We need the cross member that ties a test cart's deck to its two side plates, which stand 130 mm apart. Measure x rearwards from the deck's front edge, y from the cart's centre line and z up from the deck's underside.

- Side plates: M8 screws come through both at x = 40 and 120, z = -10. An 8 mm dowel in the far plate (+y) stands 13 mm inwards at x = 80, z = -10.
- Deck: 160 mm deep, lying on top. It is two 80 mm rails side by side, joined only near their ends; the casters hang on the rear one. Its M8 nuts are at x = 20 and 140, y = ±40.
- A post on the deck takes two M8 screws from below, at x = 20 and 60, y = -20.

Casters outboard push the deck up, and their wheels can trail back to x = 266. With kerb shocks that makes 3 kN, trying to lift it off. Outdoors; 5 a year.

The deck is pushed upwards, so this piece must hold it down through its screws. It is a flat plate, 160 x 130 x 20 mm, in 6061-T6.

Bending hardly matters. The casters can push behind the rear screws, so the deck's rear rail pries on its own front edge, at x = 80: 1.5 kN a side becomes 1,500 x (266 - 80) / (140 - 80) = 4,650 N at each rear screw. That is 25 mm from the side plate, and even if only the rear half of the plate bends, it gives 4,650 x 25 / (71 x 20² / 6) = 25 MPa. The edge threads set the thickness. An M8 in a 20 mm edge keeps 6 mm of metal above and below.

The plate is laser-cut with stock on its two 160 mm edges. These are then faced to 130 mm, so that they set the gap between the side plates, and tapped 22 mm deep. One edge also gets a reamed 8 mm hole, 14 mm deep, for the dowel.

Six 9 mm holes go straight through the face: four for the deck's nuts and two for the post. All stay clear of the edge threads.

The part in CadQuery (millimetres):

```python
"""Deck seat. The deck's front edge lies at x = 895 here; z = 0 is the plate's underside, and the deck lies on z = 20."""

from math import radians, tan
import cadquery as cq

SIDES = (-1, 1)
PITCH = {8: 1.25}
CLEARANCE = {8: 9}
DRILL_POINT = 118
PLATE_T, GAP = 15, 130
INNER = GAP / 2
SHELF_T = 20
DOWEL = (8, 28)
DECK_SEAT = (895, 1055, 300, (935, 1015))
GRID = 40
DECK_X = DECK_SEAT[0]
DECK_SEAT_SCREWS = [(x, y) for x in (20, 140) for y in (-40, 40)]
PROP_AT = (DECK_X + GRID, -GRID / 2)
DOWEL_IN = DOWEL[1] - PLATE_T


def edge_hole(x, side, d, pilot, size_depth, depth):
    """A blind hole in the plate's edge; d is cut to size_depth, its pilot to depth."""
    tip = depth + pilot / 2 / tan(radians(DRILL_POINT / 2))
    section = [(0, 0), (d / 2, 0), (d / 2, size_depth), (pilot / 2, size_depth), (pilot / 2, depth), (0, tip)]
    return (
        cq.Workplane("XY", origin=(x, side * INNER, SHELF_T / 2))
        .polyline([(r, -side * y) for r, y in section])
        .close()
        .revolve(360, (0, 0), (0, 1))
    )


def tapped(x, side, m, depth):
    pilot = round(m - PITCH[m] + 0.001, 1)
    return edge_hole(x, side, m, pilot, depth, depth + 3 * PITCH[m])


def reamed(x, side, d, depth):
    return edge_hole(x, side, d, d - 0.3, depth, depth + 2)


def cores(at):
    """The two core holes of a 40 x 80 profile that stands there."""
    return [(at[0] + dx, at[1]) for dx in (-GRID / 2, GRID / 2)]


x0, x1, _, screws = DECK_SEAT
places = [*[(DECK_X + x, y) for x, y in DECK_SEAT_SCREWS], *cores(PROP_AT)]

# A plate between the side plates, tapped in both edges; it keeps the cart's x.
result = (
    cq.Workplane("XY")
    .box(x1 - x0, GAP, SHELF_T, centered=(False, True, False))
    .translate((x0, 0, 0))
    .faces(">Z")
    .workplane(origin=(0, 0, 0))
    .pushPoints(places)
    .hole(CLEARANCE[8])
)

for x in screws:
    for side in SIDES:
        result = result.cut(tapped(x, side, 8, 22))

result = result.cut(reamed(sum(screws) / 2, 1, DOWEL[0], DOWEL_IN + 1))
```
